A display figure's leg is a steel tube of 30 mm diameter inside a soft skin, and the space between needs a light, yielding filler. This is the filler for the right side of the leg; the left side is filled separately and meets it in the tube's fore-and-aft plane. Taken from the floor and the tube's axis, the skin's inside is 21.5 mm to the side and 24.5 mm to front and back at 266 mm height. At 470 mm it is 46.5, 41.5 and 63.5 mm, and at 826 mm, the top, about 56, 65 and 67 mm. The foot reaches 145 mm forward. Cables enter the tube from behind at 212 mm height through a 16 mm hole. Skin and shoe are pulled over the filler before everything slides down the tube. 120 a year.

The filler carries only the skin and a guest's touch, so it is soft foam, moulded to the finished shape in a shut mould. Carving 120 of these by hand would give 120 different calves.

The split plane makes the mould simple. The leg is widest there, so the piece draws straight out sideways, and the tube's bore becomes an open half-round groove that needs no core. The flat face stops 0.2 mm short of the plane to leave room for adhesive.

The outside follows the skin's inner face, so the skin lies on it without folds. Above the heel, where it runs out to an edge against the tube, the foam is thinnest at the ankle: 21.5 − 15 = 6.5 mm. The groove starts where the foot reaches the tube, about 130 mm above the floor; the forefoot is solid. At the back, half of a slot 38 mm high and 19 mm wide lets the cables into the tube.

The part in build123d (millimetres):

```python
"""Leg foam right."""

import math
from bisect import bisect
from functools import cache
from itertools import accumulate
from build123d import *

SKIN_T = 2.5
LEG_TUBE_D = 30
LEG = [(90, 0, 24, -146, -84, 2.2), (98, 0, 33, -148, -70, 2.2), (116, 0, 33, -116, -40, 2.3), (138, 0, 30, -82, 8, 2.4), (158, 0, 29, -62, 30, 2.4),
       (182, 0, 28, -45, 36, 2.3), (220, 0, 27, -32, 31, 2.2), (266, 0, 24, -27, 27, 2.1), (335, 0, 33, -33, 42, 2.1), (398, 0, 41, -38, 56, 2.1),
       (470, 0, 49, -44, 66, 2.1), (570, 0, 46, -52, 48, 2.2), (640, 0, 51, -56, 54, 2.2), (740, 0, 57, -63, 63, 2.2), (826, 0, 59, -68, 70, 2.2)]
ANKLE_WAY_Z, ANKLE_WAY_D = 212, 16


def row_at(rows, z):
    """The row at height z, on curves that pass through the given rows and never overshoot them."""
    k = min(max(bisect([r[0] for r in rows], z) - 1, 0), len(rows) - 2)
    rate = lambda j, i: (rows[j + 1][i] - rows[j][i]) / (rows[j + 1][0] - rows[j][0])

    def slope(j, i):
        p, q = rate(max(j - 1, 0), i), rate(min(j, len(rows) - 2), i)
        return 2 * p * q / (p + q) if p * q > 0 else 0

    h = rows[k + 1][0] - rows[k][0]
    t = (z - rows[k][0]) / h
    return (z, *((1 + 2 * t) * (1 - t) ** 2 * rows[k][i] + t * t * (3 - 2 * t) * rows[k + 1][i] + h * t * (1 - t) * ((1 - t) * slope(k, i) - t * slope(k + 1, i)) for i in range(1, 6)))


def grown(rows, z, grow):
    """The row at z, moved out square to the surface by grow."""
    (_, x, half, front, back, n), below, above = row_at(rows, z), row_at(rows, z - 1.5), row_at(rows, z + 1.5)
    side, fore, aft = ((above[i] - below[i]) / 3 for i in (2, 3, 4))
    steep = max(side, -fore, aft, key=abs)
    rise = -grow * steep / math.hypot(1, steep)
    out = lambda s: s * rise + grow * math.hypot(1, s)
    return z + rise, x, half + out(side), front - out(-fore), back + out(aft), n


def section(row, around, crowd, relief, folds):
    """One closed outline, starting at the back. crowd draws its points toward the front."""
    z, x, half, front, back, n = row
    points = []
    for k in range(around):
        turn = 2 * math.pi * k / around
        turn += crowd * math.sin(turn)
        s, c = math.sin(turn), math.cos(turn)
        norm = (abs(s) ** n + abs(c) ** n) ** (1 / n)
        fold = folds(turn, z) if folds else 0
        px, py = x + half * s / norm + fold * s, (front + back) / 2 + (back - front) / 2 * c / norm + fold * c
        points.append((px, py - (relief(px, z) * min(1, -2 * c) if relief and c < 0 else 0), z))
    return Wire([Edge.make_spline(points, periodic=True, parameters=list(range(around + 1)))])


def form(rows, grow=0.0, low=None, high=None, step=16, around=24, crowd=0.0, relief=None, folds=None):
    """A smooth upright solid through rows, grown or shrunk, between two heights. relief(x, z) lifts its front, folds(turn, z) ripples it all round."""
    fine = []
    for k in range(round(2 * (rows[-1][0] - rows[0][0])) + 1):
        row = grown(rows, rows[0][0] + k / 2, grow)
        if row[2] > 1 and row[4] - row[3] > 1 and (not fine or row[0] > fine[-1][0] + 0.01):
            fine.append(row)
    low, high = fine[0][0] if low is None else low, fine[-1][0] if high is None else high
    fine = [row_at(fine, low), *(r for r in fine if low + 0.01 < r[0] < high - 0.01), row_at(fine, high)]
    run = [0, *accumulate(math.hypot(b[0] - a[0], max(abs(b[i] - a[i]) for i in (2, 3, 4))) for a, b in zip(fine, fine[1:]))]
    count, sections = max(round(run[-1] / step), 4), []
    for i in range(count + 1):
        k = min(bisect(run, run[-1] * i / count) - 1, len(fine) - 2)
        t = (run[-1] * i / count - run[k]) / (run[k + 1] - run[k])
        sections.append(section([u + (v - u) * t for u, v in zip(fine[k], fine[k + 1])], around, crowd, relief, folds))
    return Solid.make_loft(sections)


def block(x, y, z):
    """A box between pairs of coordinates."""
    return Solid.make_box(abs(x[1] - x[0]), abs(y[1] - y[0]), abs(z[1] - z[0]), Plane((min(x), min(y), min(z))))


def rod(d, start, end):
    """A round bar from point to point."""
    way = Vector(end) - Vector(start)
    return Solid.make_cylinder(d / 2, way.length, Plane(start, z_dir=way))


@cache
def leg(grow, high=None):
    return form(LEG, grow, high=high, step=14, around=20)


def ankle_way():
    """The slot at the back of the ankle through which the cables enter."""
    with BuildPart() as way:
        with BuildSketch(Plane.XZ.offset(-8)):
            with Locations((0, ANKLE_WAY_Z - 8)):
                SlotOverall(38, ANKLE_WAY_D + 3, rotation=90)
        extrude(amount=-40)
    return way.part


def leg_bore():
    return rod(LEG_TUBE_D, (0, 0, 100), (0, 0, LEG[-1][0] + 30))


side = -1

with BuildPart() as foam:
    add(leg(-SKIN_T, LEG[-1][0] + 2))
    add(block((side * 0.2, side * 80), (-170, 90), (80, LEG[-1][0])), mode=Mode.INTERSECT)
    add([leg_bore(), ankle_way()], mode=Mode.SUBTRACT)

result = foam.part
```
